On a tracked mower, this beam carries the right track's wheels; three 60 x 40 mm tubes join its inner side to the chassis at y -125, 60 and 245, z 120 (y rearward from the blade's axis, z up from the ground). Wheels 120 mm in diameter and 72 wide turn on M20 bolts at z 87, at y 5, y 342 and y -332; the last slides 10 forward and 25 back in a fork 85 wide. Rollers at y -160 and 170, z 61, have 16 mm spacers that reach out to lugs on the beam's outside. A sprocket of 102 mm radius at y 193, z 219 dips into the beam, and spanners must reach an M12 screw at z 87 from outside, at y -198 to -187 and y -136 to -93. One wheel may carry the whole 1,400 N, in mud. Yearly need: 600.

The wheels have to go in from below and be held on both sides, which calls for an inverted channel. I cut it by laser from 4 mm S235 and bend it twice. It is 86 mm wide inside, for the 85 mm fork.

- **Axles:** two 20.5 mm holes, and a slot with 35 mm of travel for the front wheel.
- **Ends:** the top stops at y -226 and 322, and the cheeks taper down beyond, inside the track's curve round the end wheels.
- **Rollers:** 18 mm notches in the lower edges let the spacers through to the lugs.
- **Sprocket:** at the beam's top, z 155, it is 159 mm long. The opening runs from y 100 to 294 and leaves a strip of the top on the inner side.
- **Spanners:** two windows open the outer cheek and top down to z 81.
- **Strength:** at the front window, with the front wheel fully forward, 1,400 N x 165 mm on the 92 x 4 inner cheek alone gives 41 MPa.

The part in build123d (millimetres):

```python
"""Track beam right."""

from build123d import *

SUB = Mode.SUBTRACT
Z = Vector(0, 0, 1)
CLEAR = {3: 3.4, 4: 4.5, 5: 5.5, 6: 6.6, 8: 9, 10: 11, 12: 13, 20: 20.5}  # clearance holes
PLATE, PLATE_R = 4, 5  # frame plates
BELT_T = 12
LUG_H = 15
WHEEL_D = 120
WHEEL_Z = WHEEL_D / 2 + BELT_T + LUG_H
IDLER_Y, MIDDLE_WHEEL_Y, REAR_WHEEL_Y = -332, 5, 342
AXLE_D = 20
ROLLER_D = 68
ROLLER_SPAN = 165
ROLLER_YS, ROLLER_Z = (MIDDLE_WHEEL_Y - ROLLER_SPAN, MIDDLE_WHEEL_Y + ROLLER_SPAN), ROLLER_D / 2 + BELT_T + LUG_H
ROLLER_NOTCH = 18
BEAM_W, BEAM_TOP, BEAM_BOTTOM, BEAM_OVERHANG = 94, 155, 63, 24
BEAM_LID = (-226, 322)  # the channel's top runs between these
SPROCKET_WINDOW, SPANNER_WINDOWS, WINDOW_IN, SPANNER_SILL = (100, 294), ((-197, -177), (-140, -80)), 20, WHEEL_Z - 6  # open to the outer side
SLOT_AHEAD, SLOT_BEHIND = 10, 25  # idler's travel


def outline(points):
    """A face through corners (u, v), or (u, v, radius) where they are rounded."""
    face = Face(Wire.make_polygon([(p[0], p[1]) for p in points]))
    for u, v, r in (p for p in points if len(p) == 3 and p[2]):
        face = face.fillet_2d(r, [face.vertices().sort_by_distance((u, v, 0))[0]])
    return face if face.normal_at().Z > 0 else -face


def folded(line, t, r):
    """The section of a sheet, t thick and bent at radius r, that lies to the left of the line."""
    near = [Vector(p) for p in line]
    ways = [(b - a).normalized() for a, b in zip(near, near[1:])]
    left = [Z.cross(w) for w in ways]
    far = [p + (m + n) * (t / (1 + m.dot(n))) for p, m, n in zip(near, left[:1] + left, left + left[-1:])]
    turns = [a.cross(b).Z > 0 for a, b in zip(ways, ways[1:])]
    near_r, far_r = [0, *(r + t * k for k in turns), 0], [0, *(r + t * (not k) for k in turns), 0]
    return outline([(p.X, p.Y, q) for p, q in zip(near + far[::-1], near_r + far_r[::-1])])


def holes(d, *places):
    """Cuts round holes out of the sketch."""
    with Locations(*places):
        Circle(d / 2, mode=SUB)


def block(x0, x1, y0, y1, z0, z1, r=0, mode=Mode.ADD):
    """Adds a block between these faces, its edges rounded by r."""
    solid = Solid.make_box(x1 - x0, y1 - y0, z1 - z0, Plane((x0, y0, z0)))
    add(solid.fillet(r, solid.edges()) if r else solid, mode=mode)


def across(y):
    """A sketch plane at y with x and z as its axes; it faces forward."""
    return Plane.XZ.offset(-y)


def make_track_beam_left():
    half, knee = BEAM_W / 2, BEAM_TOP - PLATE - PLATE_R - 5
    nose, tail = IDLER_Y - SLOT_AHEAD - BEAM_OVERHANG, REAR_WHEEL_Y + BEAM_OVERHANG
    with BuildPart() as beam:
        with BuildSketch(across(tail)):
            add(folded([(half, BEAM_BOTTOM), (half, BEAM_TOP), (-half, BEAM_TOP), (-half, BEAM_BOTTOM)], PLATE, PLATE_R))
        extrude(amount=tail - nose)
        with BuildSketch(Plane.YZ):
            add(outline([(nose, BEAM_BOTTOM, 20), (tail, BEAM_BOTTOM, 20), (tail, WHEEL_Z + 15, 20), (BEAM_LID[1], knee), (BEAM_LID[1], BEAM_TOP + 1),
                         (BEAM_LID[0], BEAM_TOP + 1), (BEAM_LID[0], knee), (nose, WHEEL_Z + 22, 20)]))
            holes(CLEAR[AXLE_D], (MIDDLE_WHEEL_Y, WHEEL_Z), (REAR_WHEEL_Y, WHEEL_Z))
            holes(ROLLER_NOTCH, *[(y, ROLLER_Z) for y in ROLLER_YS])
            with Locations((IDLER_Y + (SLOT_BEHIND - SLOT_AHEAD) / 2, WHEEL_Z)):
                SlotCenterToCenter(SLOT_AHEAD + SLOT_BEHIND, CLEAR[AXLE_D], mode=SUB)
        extrude(amount=BEAM_W, both=True, mode=Mode.INTERSECT)
        for window in SPANNER_WINDOWS:  # at the tension bolt's locknut, and at its head
            block(WINDOW_IN, BEAM_W, *window, SPANNER_SILL, BEAM_TOP + 10, mode=SUB)
        block(-WINDOW_IN, BEAM_W, *SPROCKET_WINDOW, knee, BEAM_TOP + 10, mode=SUB)
    return beam.part


with BuildPart() as beam:
    add(mirror(make_track_beam_left(), Plane.YZ, mode=Mode.PRIVATE))

result = beam.part
```
